The flat back of a vacuum chamber, 3 mm stainless 304, would yield under the atmosphere. Two upright stiffeners on its outside prevent that. Datum: centre of the back's outer face (mm).
- One stiffener is centred 55 to each side. No strip of the back wider than 80 may stay unsupported; the side walls start 150 from the centre.
- Each takes the air's load from a strip about 110 wide and 275 high at 0.101 MPa, or 3.1 kN. Roof and floor of the chamber, with inner faces 137.5 above and below, take its ends.
- Room: from 37 (a bracket) to 75 (on one side, the plate that carries the thermostat) off the centre line, and 23.2 out from the back, where insulation starts.
- On one of them a cable clip needs a flat outer face at least 10 wide.
- Temperature up to an estimated 265 °C.
- 4,000 a year.

Height gives a stiffener its strength, and the insulation leaves 23.2 mm. I fold a channel 23 high and 32 wide from 2 mm sheet and stitch-weld the edges of its legs to the back, which closes it to a box. Its outer web is flat for the clip. The material is 304 like the back, so both grow alike when hot and weld without trouble.

The width follows from the strips. With legs at 39 and 71 mm from the centre line, 78 mm stays free between the ribs and 79 mm beside them, both under 80.

At 275 long each rib reaches from the roof's inner face to the floor's, so its load runs straight into those walls. Taken as simply supported, it bends with 3,060 × 275 / 8 = 105,000 N·mm. Rib and the 32 mm of back under it have a section modulus of about 1,640 mm³, which gives 64 MPa. At 265 °C the proof stress is about 115.

The model, in FreeCAD:

```python
"""Back rib. Origin: middle of the web's outer face, with y along the rib and z away from the back, whose outer face lies at z = -23.
The two ribs stand with their middles 55 to each side of the brief's datum."""

import FreeCAD as App
import Part
from FreeCAD import Vector

ROOM_H = 275
RIB_W = 32
RIB_H = 23
RIB_T = 2


def block(width, height, r):
    """Block as long as the rib, standing on the level of the leg ends, with its two long top edges rounded."""
    box = Part.makeBox(width, ROOM_H, height, Vector(-width / 2, -ROOM_H / 2, -RIB_H))
    top = height - RIB_H
    edges = [e for e in box.Edges
             if abs(e.CenterOfMass.z - top) < 0.01 and abs(abs(e.CenterOfMass.x) - width / 2) < 0.01]
    return box.makeFillet(r, edges)


# the inside radius is the sheet's thickness
outer = block(RIB_W, RIB_H, 2 * RIB_T)
inner = block(RIB_W - 2 * RIB_T, RIB_H - RIB_T, RIB_T)
rib = outer.cut(inner)

result = rib
Part.show(result)
```
